I need a lid for the filling opening of a benchtop water vacuum pump. Users lift it with one wet hand and no tools to top up the tank, and take it off for the weekly water change.

Take the centre of the opening, on top of the plastic deck, as datum. The opening is 108.5 mm in x by 231 mm in y, with 9 mm corners, through 3 mm of deck. The lid must stay centred there when the pump is knocked. Flat deck surrounds it as far as x = -64.5 and +67.5 mm and y = ±128 mm; beyond that are a raised border and a hood.

Two water jets release up to 20 L/min of gas in the tank, and it must escape here without splashing the bench. The lid meets water at 5 to 30 °C and solvent vapour. Price matters. We build 4,000 a year.

The lid has to lift off by hand, stay centred and let gas out. Water and solvent vapour suit polypropylene, and one injection moulding needs no hinge, knob or screws.

A 126 x 248 mm flange rests on the deck and overlaps the opening by at least 7.5 mm on every side. Below it a lip fits the opening with 0.75 mm of play at each side and 1 mm at front and rear. The lip reaches 5 mm down through the 3 mm deck, so water that condenses inside the lid drips back into the tank.

The grip is a bar left standing across a dish 70 mm wide and 15 mm deep. The bar is 11 mm wide under its rounded top, with about 30 mm for fingers each side.

Six slots, 3 mm wide, pass the gas. Their area is about 200 mm², so 20 L/min leaves at 1.6 m/s. Walls are about 2.5 mm, and the dome's 14° sides free it from the mould.

The model, in CadQuery:

```python
"""Fill lid."""

from math import radians, tan
import cadquery as cq

LID_W = 126
LID_D = 248
LID_H = 22
LID_WALL = 2.5
DOME_W, DOME_D, DOME_DRAFT = 107, 229, 14
DISH_D, DISH_DEEP, LID_BAR = 70, 15, 10
LID_SLOTS, LID_SLOT_Y, LID_SLOT_W = [(-10, 11), (0, 16), (10, 11)], 80, 3  # x and length of each


def rounded(w, d, r):
    return cq.Sketch().rect(w, d).vertices().fillet(r)


def tub(w, d, r, z0, z1, draft):
    """A block with round corners, w x d at z = 0, whose sides lean in by draft as they rise."""
    sections = [
        rounded(w - 2 * z * tan(radians(draft)), d - 2 * z * tan(radians(draft)), r).moved(
            cq.Location((0, 0, z))
        )
        for z in (z0, z1)
    ]
    return cq.Workplane("XY").placeSketch(*sections).loft(ruled=True)


def lid_form(inset):
    ball = (DISH_D ** 2 / 4 + DISH_DEEP ** 2) / (2 * DISH_DEEP)
    bar = tub(3 * ball, LID_BAR - 2 * inset, 0.5, -LID_H, 5, 8).translate((0, 0, LID_H))  # grip bar
    dish = (
        cq.Workplane("XY", origin=(0, 0, LID_H - DISH_DEEP + ball))
        .sphere(ball + inset)
        .cut(bar)
    )
    return (
        tub(DOME_W - 2 * inset, DOME_D - 2 * inset, 9 - inset, 0, LID_H - inset, DOME_DRAFT)
        .edges(">Z")
        .fillet(5 - inset)
        .cut(dish)
        .edges(">Z")
        .filter(lambda e: abs(e.Center().x) < 1 and abs(e.Center().y) < DISH_D)
        .fillet(3 - inset)
    )


lid = (
    tub(LID_W, LID_D, 10, 0, LID_WALL, 3)
    .edges(">Z")
    .fillet(1.5)
    .union(lid_form(0))
    .union(tub(DOME_W, DOME_D, 9, -5, 0, -2))  # locating lip
    .cut(lid_form(LID_WALL))
    .cut(tub(DOME_W - 2 * LID_WALL, DOME_D - 2 * LID_WALL, 9 - LID_WALL, -6, 0, 2))
)
for x, long in LID_SLOTS:
    slots = (
        cq.Workplane("XY", origin=(0, 0, LID_H))
        .pushPoints([(x, -LID_SLOT_Y), (x, LID_SLOT_Y)])
        .placeSketch(rounded(LID_SLOT_W, long, 0.5))
        .extrude(-2 * LID_WALL, taper=3)
    )
    lid = lid.cut(slots)

result = lid
```
